Upright between a drone's foot frame and the plate above it. Datum: x is the distance from the craft's axis, z the height above ground.

- Below: a flat sole at z = 6, with 2.9 mm holes at x = 29.5 and 35.5. A magnet's cup limits the piece to x = 45.2 and to 12.4 mm of width up to z = 15, and to x = 45 from there to z = 19. Stay outside x = 24.
- Above: a socket in the plate, open from x = 40.3 to 45.2 and 12.4 mm wide, from z = 31.5 to 45.5. Its inner wall is 1.7 mm thick, with a 0.4 mm chamfer at the mouth. A 2.9 mm hole crosses it radially at z = 37. Free room continues to z = 59.
- The piece also sets the plate's height.
- Landing: 40 N upward at x = 57.
- Outdoors, up to 35 °C, beside a magnet that warms by about 22 K.
- Three a year.

The load acts outside the upright, so the piece is bent as well as pressed. I make it an angle: a 4 mm flange on the sole with two M2.5 screws, and an upright 6 mm deep and 12 wide. Above z = 15 the upright just touches the cup; its 2.9 mm holes let it be set up to 0.2 mm inward before the screws are tightened.

At z = 31.5 the upright steps back to a 4.5 mm tongue, which enters the socket with 0.2 mm of play. The step carries the plate: 40 N on 0.9 x 12 mm is 3.7 MPa. A cross screw only keeps the tongue in.

The tongue's root is the weakest section. The plate bears on the step, at x = 39.45, so with all the bending there, 40 N x 17.55 mm / (12 x 4.5² / 6) = 17 MPa, under two fifths of what PETG bears.

It prints lying on its side. The layers then follow the angle round its corner, and bending does not pull them apart. PETG stays firm at the 57 °C beside the magnet. A groove in the inner face, 17 x 5 mm and 4 deep, lightens the upright.

CAD program (FreeCAD, mm):

```python
"""Leg. An angle with a shoulder for the top plate; x is the distance from the craft's axis."""

import FreeCAD as App
import Part
from FreeCAD import Vector

CLEAR_M25 = 2.9
SOLE_Z = 2
SOLE_T = 4
LEG_W, LEG_IN, LEG_OUT, TONGUE_IN, LEG_TOP = 12, 39, 45, 40.5, 49.5
FLANGE_IN, FLANGE_TOP, FLANGE_SCREWS = 25.5, 10, (29.5, 35.5)
SOCKET_Z = 31.5
CROSS_Z = 37
SOLE_TOP = SOLE_Z + SOLE_T


def profile(points, width):
    """A closed outline in XZ, extruded evenly about y = 0; a third number rounds that corner."""
    corners = [Vector(p[0], -width / 2, p[1]) for p in points]
    solid = Part.Face(Part.makePolygon(corners + corners[:1])).extrude(Vector(0, width, 0))
    for x, z, radius in (p for p in points if len(p) > 2):
        middle = Vector(x, 0, z)
        edges = [e for e in solid.Edges if e.CenterOfMass.distanceToPoint(middle) < 0.001]
        solid = solid.makeFillet(radius, edges)
    return solid


leg = profile([(FLANGE_IN, SOLE_TOP), (LEG_OUT, SOLE_TOP), (LEG_OUT, LEG_TOP, 1.5), (TONGUE_IN, LEG_TOP, 1.5), (TONGUE_IN, SOCKET_Z), (LEG_IN, SOCKET_Z), (LEG_IN, FLANGE_TOP, 1), (FLANGE_IN, FLANGE_TOP, 1.5)], LEG_W)
leg = leg.cut(Part.makeCylinder(CLEAR_M25 / 2, LEG_OUT - LEG_IN, Vector(LEG_IN, 0, CROSS_Z), Vector(1, 0, 0)))

# groove in the inner face
groove_z = (FLANGE_TOP + SOCKET_Z) / 2
r = 5 / 2
low, high = groove_z - 17 / 2 + r, groove_z + 17 / 2 - r
a, b = Vector(LEG_IN, -r, low), Vector(LEG_IN, r, low)
c, d = Vector(LEG_IN, r, high), Vector(LEG_IN, -r, high)
groove = Part.Wire([
    Part.Arc(a, Vector(LEG_IN, 0, low - r), b).toShape(),
    Part.LineSegment(b, c).toShape(),
    Part.Arc(c, Vector(LEG_IN, 0, high + r), d).toShape(),
    Part.LineSegment(d, a).toShape(),
])
leg = leg.cut(Part.Face(groove).extrude(Vector(4, 0, 0)))

for s in FLANGE_SCREWS:
    leg = leg.cut(Part.makeCylinder(CLEAR_M25 / 2, FLANGE_TOP, Vector(s, 0, 0)))

result = leg.removeSplitter()
Part.show(result)
```
